Design the wall of a sifter's base. Heights are from the floor plate it stands on, and bearings run anticlockwise.

On top, at 430 mm, lies a ring, 420 mm inside and 652 outside. Eight springs press on it with 1.0 kN in all, on a 510 mm circle; they are 52 mm across.

A motor goes in and stays at bearing 180: 130 mm across, axis at 144 mm. Its gearbox foot, 136 mm wide and 94 to 104 mm high, and an upright shaft end that reaches 220 mm pass through on the way in. A terminal box, 76 mm wide and 38 to 82 mm high, hangs below the motor. No slot wider than 20 mm may remain.

At bearing 110 a hand must reach a shaft coupling between 200 and 400 mm up. The cover there takes four M5 nuts with 7 mm pilots, at bearings 80 and 140, heights 205 and 365 mm.

It gets washed. We build 120 a year.

A rolled cylinder carries the ring all round and needs no frame. I laser-cut 3 mm stainless 304 flat with its openings, roll it, and weld one butt seam.

The outside is 590 mm. That puts the wall just outside the springs, with its middle 38 mm from their circle, so the ring has little overhang to bend. The stress is tiny: 1,000 N over the 4,200 mm² left between the openings is 0.2 MPa.

The motor's opening is three overlapping windows, each shaped to what passes. The main one is about 152 mm each way with 64 mm corners, and leaves 7 to 20 mm round the motor. A shallow one widens it for the gearbox foot, and a lower one clears the terminal box by 8 mm a side. The shallow one spans 13.9 degrees a side, starts at 92 mm and has 3 mm corners, which leaves 2 mm beside and below the foot on its way in. At the foot's lower corners about 19 mm then stays open, inside the 20 mm limit. The window's edges lie 70.1 mm beside the motor's axis and 52 mm below it, so a 19 mm bar in that corner has its middle 60.6 mm out and 42.5 mm down. That is 74 mm from the axis, and to pass the motor it needs 65 + 9.5 = 74.5 mm. With 14.5 degrees, 89 mm and 5 mm corners, about 22 mm would stay open.

The access window spans 54 degrees, about 268 mm across, from 185 to 390 mm high.

CAD program (OpenSCAD, mm):

```openscad
// Base shell.

$fn = 96;
SHELL_FN = 360;
eps = 0.1;

BASE_R = 295;
BASE_T = 3;
BASE_H = 430;
// windows: bearing, half angle, low, high, corner radius
MOTOR_WINDOWS = [[180, 15, 72, 224, 64], [180, 13.9, 92, 135, 3], [180, 9, 30, 100, 10]];
DOOR_AT = 110; // inspection door
DOOR_WINDOW = [DOOR_AT, 27, 185, 390, 25];
// holes: bearing, z
DOOR_SCREWS = [for (side = [-1, 1], z = [205, 365]) [DOOR_AT + side * 30, z]];
NUT_HOLE = 7;
VENTS = [[294, 24], [304, 24]];
VENT_D = 6;

// A place on a shell, with its z axis pointing outward.
module radial(r, bearing, z) {
    rotate(bearing)
        translate([r, 0, z])
            rotate([0, 90, 0])
                children();
}

module ring(outer, inner, height) {
    linear_extrude(height)
        difference() {
            circle(outer, $fn = SHELL_FN);
            circle(inner, $fn = SHELL_FN);
        }
}

// A wedge from the axis out through the wall, with radial edges and round corners.
module sector(outer, bearing, half, low, high, corner) {
    rotate(bearing)
        intersection_for (side = [0, 1])
            mirror([0, side, 0])
                rotate(-half)
                    rotate([90, 0, 90])
                        linear_extrude(outer)
                            offset(r = corner)
                                translate([corner, low + corner])
                                    square([outer - 2 * corner, high - low - 2 * corner]);
}

module holes(places, d) {
    for (hole = places)
        radial(BASE_R, hole[0], hole[1])
            translate([0, 0, -2 * BASE_T])
                cylinder(d = d, h = 2 * BASE_T + eps);
}

difference() {
    ring(BASE_R, BASE_R - BASE_T, BASE_H);
    for (w = concat(MOTOR_WINDOWS, [DOOR_WINDOW]))
        sector(BASE_R + 2, w[0], w[1], w[2], w[3], w[4]);
    holes(DOOR_SCREWS, NUT_HOLE);
    holes(VENTS, VENT_D);
}
```
